A cable port's metal cage passes through a window in a steel bracket. The gap between them must be bridged electrically on all four sides to keep radio noise inside the host.

Measured from the cage's mouth inward, in mm:
- The cage is 11.25 x 12.44 outside, with 0.5 corner radii, and can be soldered to.
- The bracket's window is 11.86 x 13.05. Its sheet lies from 5.25 to 6.11, and it slides on from the mouth's side.
- The window may sit 0.2 off centre in any direction. Contact must remain on every side.
- Each contact point presses with at least 0.5 N when centred.
- Two latch openings in the cage's roof, 1.5 x 1.3, centred 1.65 from the mouth and 4 either side of the middle, stay open.
- Under the cage, the board leaves a bay free up to 9.25, 11.2 wide.

Dry indoor air, up to 55 °C at the inlet. Two per product, 20,000 a year.

Only about 0.3 mm is free on each side, so the contact has to be a very thin spring. I use 0.05 mm spring-hard 301 stainless, stamped as a comb, wrapped on a mandrel and nickel-plated so that it solders.

A 2.8 mm band goes round the mouth, with two windows for the latch. Four fingers on each side, 2.3 mm wide, are bowed. Each rises to a crest 5.8 mm from the mouth, inside the bracket's sheet, and its tip slides on the cage. The gentle slope lets the bracket ride on.

The window presses each crest in by 0.26 mm. For a bow 5.8 mm long, fixed at one end and resting at the other, the force is 768 E I x 0.26 / (7 x 5.8³), about 0.65 N. With the window 0.2 mm off, the far side keeps 0.06 mm of contact. The near side is pressed in 0.46 mm, close to the elastic limit, and must be tested. The tips end at 8.7 mm, inside the board's bay.

The part in FreeCAD (millimetres):

```python
"""Shield spring. Shield fingers round the cage's mouth, drawn as the bracket presses them; origin on the port's axis."""

from math import cos, radians, sin, tan

import FreeCAD as App
import Part
from FreeCAD import Vector

PORT_W, PORT_H = 10.75, 11.94
CAGE_T = 0.25
CAGE_W, CAGE_H = PORT_W + 2 * CAGE_T, PORT_H + 2 * CAGE_T
LATCH_X, LATCH_PITCH, LATCH_L, LATCH_W = 1.65, 8, 1.5, 1.3  # windows for the plug's latch
SEAM = 0.05
COLLAR_T, COLLAR_R, BAND_L = 0.05, 2 * CAGE_T, 2.8
FINGER_W, FINGER_PITCH, FINGER_COUNT = 2.3, 2.5, 4
FINGER_ROOT, FINGER_CREST, FINGER_SLOPE = 2.9, 5.8, 5
FINGER_TIP = 2 * FINGER_CREST - FINGER_ROOT  # each finger is a bow whose tip slides on the cage
FINGER_OFFSETS = [(k - (FINGER_COUNT - 1) / 2) * FINGER_PITCH for k in range(FINGER_COUNT)]
FINGER_BOW = (FINGER_CREST - FINGER_ROOT) * tan(radians(FINGER_SLOPE))

t, y, z = COLLAR_T, (CAGE_W + COLLAR_T) / 2, (CAGE_H + COLLAR_T) / 2


def rounded_block(width, height, radius):
    """Makes a block as long as the band, centred on the X axis, its long edges rounded."""
    block = Part.makeBox(BAND_L, width, height, Vector(0, -width / 2, -height / 2))
    return block.makeFillet(radius, [e for e in block.Edges if e.BoundBox.XLength > BAND_L / 2])


# the band, open at the seam
bore = rounded_block(CAGE_W, CAGE_H, COLLAR_R)
seam = Part.makeBox(BAND_L, SEAM, 1, Vector(0, -SEAM / 2, -z - 0.5))
collar = rounded_block(CAGE_W + 2 * t, CAGE_H + 2 * t, COLLAR_R + t).cut(bore).cut(seam)

# one finger, its root's middle line on the X axis
slope, h = radians(FINGER_SLOPE), t / 2
root_in = (FINGER_ROOT - h * tan(slope / 2), h)
root_out = (FINGER_ROOT + h * tan(slope / 2), -h)
crest_in = (FINGER_CREST, FINGER_BOW - h / cos(slope))
crest_out = (FINGER_CREST, FINGER_BOW + h / cos(slope))
tip_in = (FINGER_TIP - h * sin(slope), -h * cos(slope))
tip_out = (FINGER_TIP + h * sin(slope), h * cos(slope))


def bend(shape, point):
    """Selects the finger's edge through a point of its section."""
    middle = Vector(*point, 0)
    return min(shape.Edges, key=lambda e: e.CenterOfMass.distanceToPoint(middle))


section = [(BAND_L, -h), root_out, crest_in, tip_in, tip_out, crest_out, root_in, (BAND_L, h), (BAND_L, -h)]
outline = Part.makePolygon([Vector(*point, -FINGER_W / 2) for point in section])
finger = Part.Face(outline).extrude(Vector(0, 0, FINGER_W))
finger = finger.makeFillet(COLLAR_R, [bend(finger, root_in), bend(finger, crest_in)])
finger = finger.makeFillet(COLLAR_R + t, [bend(finger, root_out), bend(finger, crest_out)])

fingers = []
for turn, out in ((0, y), (90, z), (180, y), (270, z)):
    for along in FINGER_OFFSETS:
        fingers.append(finger.translated(Vector(0, out, along)).rotated(Vector(0, 0, 0), Vector(1, 0, 0), turn))
collar = collar.multiFuse(fingers).removeSplitter()

windows = [
    Part.makeBox(LATCH_L, LATCH_W, 1, Vector(LATCH_X - LATCH_L / 2, side * LATCH_PITCH / 2 - LATCH_W / 2, z - 0.5))
    for side in (1, -1)
]

result = collar.cut(windows)
Part.show(result)
```
